Needed 200 times a year, this part holds the inner ring of a 50 x 65 x 7 mm ball bearing on the rotating hub of a desktop robot arm's turret. All positions are from the bearing's axis: the inner ring runs from 50 to just under 55 mm diameter and stands 0.1 mm above the hub's top, the outer ring begins at 55 mm and must stay free, and four hexagon posts that carry the turret screw down into the hub by M3 studs at x ±18.5, y ±9 mm. Four screws on a 14 mm circle, with 5.7 mm heads, must stay reachable from above, a cable bush of 11.1 mm diameter passes down into the hub at x 0, y -18.3, and the turret can tip with 4.9 N m if the arm is blocked.

The four posts are already there and already screwed down, so they can do the clamping: a flat disc under them presses on the ring. Because the ring stands 0.1 mm proud, the disc bears on it before it meets the hub.

A diameter of 54 mm covers 2 mm of the inner ring all round and stays off the outer one. Laser-cut 2 mm aluminium 5052 is enough. A tipping moment of 4.9 N m puts about 4.9 / 0.052 = 94 N on one side of the rim. The worst place lies 17 mm beyond the line of the posts, where about 33 mm of width remains: 94 x 17 / (33 x 4 / 6) = 73 MPa, well under the sheet's yield.

The centre hole of 21 mm clears the screw heads, which span 19.7 mm. The cable hole is 11.6 mm, so the bush passes freely and is gripped only in the hub.

CAD program (build123d, mm):

```python
"""Hub clamp. The turret's posts draw it down on the bearing's inner ring."""

from build123d import *

M3_CLEAR = 3.4
SHEET = 2
CABLE_HOLE_D = 11
HUB_COLLAR_D = 54
HUB_POSTS = [(x, y) for x in (-18.5, 18.5) for y in (-9, 9)]
HUB_CABLE = (0, -18.3)
HORN_ROOM_D = 21
ON_FLOOR = (Align.CENTER, Align.CENTER, Align.MIN)
HANGING = (Align.CENTER, Align.CENTER, Align.MAX)


def bores(plane, points, d, depth):
    """Flat-ended holes, from the plane inward."""
    with Locations(plane), Locations(*points):
        Cylinder(d / 2, depth, align=HANGING, mode=Mode.SUBTRACT)


def level(z):
    return Plane.XY.offset(z)


with BuildPart() as p:
    Cylinder(HUB_COLLAR_D / 2, SHEET, align=ON_FLOOR)
    bores(level(SHEET), [(0, 0)], HORN_ROOM_D, SHEET)
    bores(level(SHEET), HUB_POSTS, M3_CLEAR, SHEET)
    bores(level(SHEET), [HUB_CABLE], CABLE_HOLE_D + 0.6, SHEET)

result = p.part
```
